- Two battery leads, each 6 mm thick, run down the inside wall of a drone's body to a power board, where they end in M5 ring lugs.
- When a pack is changed it is lifted out upward, and the leads get pulled about, up as well as sideways. The guide keeps these pulls away from the board's terminals.
- Datum: the upright corner between the flat side wall and the rear face of a frame.
- The leads pass vertically at 22.6 mm from the wall and 24 mm from the frame, and at 14.6 mm from the wall and 27 mm from the frame.
- Load: a hand's pull of 50 N.
- Room: a parachute case stands 62 mm from the wall.
- One each side, so 80 a year.

The corner offers two faces at right angles, so a small flat shelf bonded along two edges, with fillets of glue, is enough. It is laser-cut from 2 mm phenolic laminate, which does not conduct and bonds well.

- **Size 28 x 34 mm**, just enough to surround both leads.
- **Bond:** the two edges give 2 x (28 + 34) = 124 mm², so 50 N sideways is 0.4 MPa on the glue on average. An upward pull is harder on it, as worked out below.
- **Two 6.4 mm holes** give each lead 0.4 mm of play for threading. The ring lugs do not pass, so each lead goes in from below before its plug is fitted on top. The strip between them is 8.5 - 6.4 = 2.1 mm.

The holes guide but do not grip. With them alone, a straight pull upward slides a lead through, and once its slack is used up the full 50 N reaches the terminal. So each lead gets a 2.5 mm cable tie right under the guide, with its head turned away from the other lead, and slack between tie and board. The tie is too thick to follow the lead through the hole. Pulled tight to 30 N, it grips with 2π x 30 x 0.3 = 57 N even at a friction of only 0.3; such ties are rated for 80 N. A tug of 50 N on each lead shows whether its tie slips.

The ties pass the upward pull to the shelf, 22.6 mm out from the wall: 50 x 22.6 = 1130 N mm. If the wall's plain 2 mm edge took that alone, the glue would see 1130 / (34 x 2² / 6) = 50 MPa, which is too much. So a 5 mm fillet of glue runs along both edges, above and below; the lower one on the frame ends 20 mm from the wall, where the frame's opening begins. The wall's joint is then 12 mm high, and sees 1130 / (34 x 12² / 6) = 1.4 MPa. Ties and fillets are added at assembly, and are not drawn.

CAD program (CadQuery, mm):

```python
"""Lead guide. Keeps a pack's leads in place against sideways pulls; a cable tie on each, right under the guide, stops upward ones. Both bonded edges get 5 mm fillets of glue, above and below.

The origin is the drone's, with z up: the corner of wall and frame stands at x = 118.7, y = 220, and the guide's middle is at z = 190
"""

import cadquery as cq

GLUE = 0.1  # bond line
PLATE = 3
THIN = 2
POD_HALF = 120
POD_WALL = 1.3
REAR_FRAME_Y = 217
BATTERY_LEADS = ((96, 244), (104, 247))
GUIDE_Z = 190

BONDED = POD_WALL + GLUE

x = BATTERY_LEADS[0][0] - 5.5, POD_HALF - BONDED
y = REAR_FRAME_Y + PLATE + GLUE, BATTERY_LEADS[1][1] + 7

result = (
    cq.Workplane("XY", origin=(x[0], y[0], GUIDE_Z - THIN / 2))
    .box(x[1] - x[0], y[1] - y[0], THIN, centered=False)
    .faces(">Z")
    .workplane(origin=(0, 0, 0))
    .pushPoints(BATTERY_LEADS)
    .hole(6.4)
)
```
